A cross-frame is wanted under the top hatch of our drone, between avionics and power unit. Millimetres: x forward, y from the centreline, z from the ground. Aft face at x 246. The pod inside is 127 half-wide at z 370, keel 273, crown 501; cubic quarters, handles 0.74 below, 0.62 above.

A 3 thick deck, y ±55.5, rests on it at z 362; above that, keep the bay open for hands and cables. Hatch longerons lie on it at z 434, along the walls. Lower longerons, 10 × 4, pass at z 302. A floor tray's 40 × 3 tab enters at z 289. Keelsons, 3 thick at y ±54, butt on its front from belly to deck, with 200 N up or down each. Two 7.2 battery cables pass at y ±30, z 346.

The bay ahead drains aft through this frame, along the keel. 150 a year.

The loads are small and all lie in the plate's plane, so 3 mm plywood cut by laser is enough, bonded round its edge to the pod.

Above the deck at z 362 I keep only a 14 mm horn up each wall. The horns stiffen the walls, carry the hatch longerons at z 434 and leave the bay open.

Below the deck I cut a 94 × 46 mm window, whose top edge lies just over the battery cables, and a 40 mm hole on each side of it. Between window and hole stays a web 19 mm wide, and the keelson butts on it. Its 200 N over a glue line about 84 × 3 mm is 0.8 MPa.

At the keel a notch 36 mm wide and about 3 mm high lets the water run aft. The floor tray's slot lies above it, with 0.2 mm of play.

That notch drains only the middle of the bay ahead. The keelsons stand on the belly, and with the keel notch alone, water that runs down the walls stands up to 16 mm deep outboard of them, up to their own holes at z 294. So the frame's foot has one more notch on each side, from y 56 to 64 and at least 3 mm high above the belly. It begins 0.5 mm outboard of the keelson, whose glue line stays whole.

CAD program (build123d, mm):

```python
"""Avionics frame, drawn flat: X is the brief's y, Y is its z, and Z runs forward from the aft face at x 246."""

from functools import cache
from math import atan2, cos, radians, sin, tan
from build123d import *

LEFT, RIGHT = SIDES = (1, -1)
UPPER, LOWER = 1, -1
SEAM = 0.08  # bond line along the pod's wall
POD_ROWS = [
    (-500, 97, 303, 464), (-400, 110, 289, 479), (-300, 118, 281, 486), (-200, 122, 276, 488),
    (-100, 124, 274, 489), (0, 125, 273, 488), (100, 126, 272, 489), (200, 127, 272, 496),
    (300, 129, 272, 510), (400, 130, 272, 525), (500, 130, 273, 535), (600, 128, 275, 535),
    (700, 122, 280, 524), (800, 110, 290, 502), (880, 93, 303, 475), (945, 70, 320, 445),
    (990, 44, 338, 415), (1012, 22, 354, 392), (1020, 7, 365, 376),
]
POD_WIDEST_Z = 370
POD_FULLNESS = {UPPER: 0.62, LOWER: 0.74}  # 0.55 is an ellipse
POD_DRAFT = 1.5
POD_WALL = 0.8
DRAIN_Y = 16
SIDE_DRAIN_Y = (56, 64)  # close outboard of the keelsons
HATCH_Z = 440
BELLY_Z = 296
SEAL_GAP = 2
SILLS = {
    "Hatch rear sill": (110, 134, (124, 95), UPPER), "Hatch front sill": (633, 660, (643, 108), UPPER),
    "Belly rear sill": (-195, -168, (-176, 50), LOWER), "Belly front sill": (45, 72, (53, 50), LOWER),
}
FRAMES = {
    "Firewall": (-480, 4), "Rear frame": (-213, 6), "Main frame": (-7, 6), "Bay frame": (84, 3),
    "Avionics frame": (246, 3), "Leg frame": (401, 6), "Nose frame": (665, 3), "Pack frame": (850, 3),
}
LONGERON = (10, 4)
LONGERONS = {
    "Lower longeron": (sum(FRAMES["Rear frame"]), FRAMES["Leg frame"][0], BELLY_Z + 6),
    "Upper longeron": (FRAMES["Firewall"][0], FRAMES["Avionics frame"][0], 418.5),
    "Hatch longeron": (SILLS["Hatch rear sill"][1], SILLS["Hatch front sill"][0], HATCH_Z - SEAL_GAP - LONGERON[1]),
}
PLY, TAB, TAB_PLAY = 3, 40, 0.2
FLOOR_Z = 289
DECK_Z = 362
CUT = Mode.SUBTRACT


def patch(us, vs, radius=0, mode=Mode.ADD):
    """A rectangle of a sketch, from edge to edge."""
    size = abs(us[1] - us[0]), abs(vs[1] - vs[0])
    with Locations((sum(us) / 2, sum(vs) / 2)):
        if radius:
            RectangleRounded(*size, radius, mode=mode)
        else:
            Rectangle(*size, mode=mode)


def discs(d, places, mode=Mode.ADD):
    with Locations(*places):
        Circle(d / 2, mode=mode)


def holes(d, places):
    discs(d, places, CUT)


def pair(u, v):
    return [(side * u, v) for side in SIDES]


def around(middle, size):
    return middle - size / 2, middle + size / 2


def quarter(half, end):
    """Bezier points (y, z) of a quarter section, from the crown or keel to the widest line."""
    way = UPPER if end > POD_WIDEST_Z else LOWER
    full = POD_FULLNESS[way]
    return [(0, end), (full * half, end - way * full * half * tan(radians(POD_DRAFT))),
            (half, POD_WIDEST_Z + full * (end - POD_WIDEST_Z)), (half, POD_WIDEST_Z)]


def pod_section(half, keel, crown):
    curves = [[(side * y, z) for y, z in quarter(half, end)][::order] for side, end, order in
              ((LEFT, keel, 1), (LEFT, crown, -1), (RIGHT, crown, 1), (RIGHT, keel, -1))]
    return Wire([Edge.make_bezier(*points) for points in curves])


def pod_rows(inset):
    rows = []
    for k, (x, half, keel, crown) in enumerate(POD_ROWS):
        aft, ahead = POD_ROWS[max(k - 1, 0)], POD_ROWS[min(k + 1, len(POD_ROWS) - 1)]
        lean = atan2(aft[1] - ahead[1], ahead[0] - aft[0])
        step = inset * cos(lean)
        rows.append((x - inset * sin(lean), half - step, keel + step, crown - step))
    return rows


@cache
def hull(inset=0):
    """The pod as a solid, so far inside its skin."""
    return Solid.make_loft([Plane.YZ.offset(x) * pod_section(*size) for x, *size in pod_rows(inset)])


@cache
def pod_size(x, inset):
    """Half width, keel and crown at a station."""
    def hits(way):
        return [point for point, _ in hull(inset).find_intersection_points(Axis((x, 0, POD_WIDEST_Z), way))]
    heights = [point.Z for point in hits((0, 0, 1))]
    return max(point.Y for point in hits((0, 1, 0))), min(heights), max(heights)


def wall_at(x, z):
    """Y of the inside of the pod's left wall."""
    return max(point.Y for point, _ in hull(POD_WALL).find_intersection_points(Axis((x, 0, z), (0, 1, 0))))


def belly_at(x, y):
    """Z of the inside of the pod's belly."""
    return min(point.Z for point, _ in hull(POD_WALL).find_intersection_points(Axis((x, y, 0), (0, 0, 1))))


def frame_outline(name, rim=0):
    x, thickness = FRAMES[name]
    halves, keels, crowns = zip(pod_size(x, POD_WALL), pod_size(x + thickness, POD_WALL))
    return Face(pod_section(min(halves) - SEAM - rim, max(keels) + SEAM + rim, min(crowns) - SEAM - rim))


def longeron_edge(name, x):
    """Y of a longeron's outer edge; a fillet of adhesive fills the wedge between it and the wall."""
    z = LONGERONS[name][2]
    return min(wall_at(x, z), wall_at(x, z + LONGERON[1])) - SEAM


def tab_slot(z, height=PLY):
    patch(around(0, TAB + TAB_PLAY), around(z + height / 2, height + TAB_PLAY), mode=CUT)


def crossing(frame):
    """The longerons that pass a frame."""
    x, thickness = FRAMES[frame]
    return [name for name, (aft, front, _) in LONGERONS.items() if aft < x + thickness / 2 < front]


def longeron_notches(frame):
    x, thickness = FRAMES[frame]
    for name in crossing(frame):
        inner, z = min(longeron_edge(name, x), longeron_edge(name, x + thickness)) - LONGERON[0] - TAB_PLAY, LONGERONS[name][2]
        for side in SIDES:
            patch((side * inner, side * 200), around(z + LONGERON[1] / 2, LONGERON[1] + TAB_PLAY), mode=CUT)


def keel_notch(name):
    """Lets water run aft along the keel."""
    patch(around(0, 2 * DRAIN_Y + 4), (200, belly_at(FRAMES[name][0], DRAIN_Y) + 3), 1.5, CUT)


def side_notches(name):
    """Let water run aft outboard of the keelsons."""
    inner, outer = SIDE_DRAIN_Y
    for side in SIDES:
        patch((side * inner, side * outer), (200, belly_at(FRAMES[name][0], outer) + 3), 1.5, CUT)


def cradle(name):
    """A half frame under the hatch, with a horn up each wall."""
    with BuildSketch() as opening:
        add(frame_outline(name, 14))
        patch((-200, 200), (DECK_Z, 600), mode=Mode.INTERSECT)
    with BuildSketch() as outline:
        add(frame_outline(name))
        add(opening.sketch, mode=CUT)
        patch((-200, 200), (LONGERONS["Hatch longeron"][2] - TAB_PLAY / 2, 600), mode=CUT)
        longeron_notches(name)
    return outline.sketch


with BuildPart() as part:
    with BuildSketch():
        add(cradle("Avionics frame"))
        patch((-47, 47), (304, 350), 14, CUT)
        holes(40, pair(86, 333))
        keel_notch("Avionics frame")
        side_notches("Avionics frame")
        tab_slot(FLOOR_Z)
    extrude(amount=FRAMES["Avionics frame"][1])

result = part.part
```
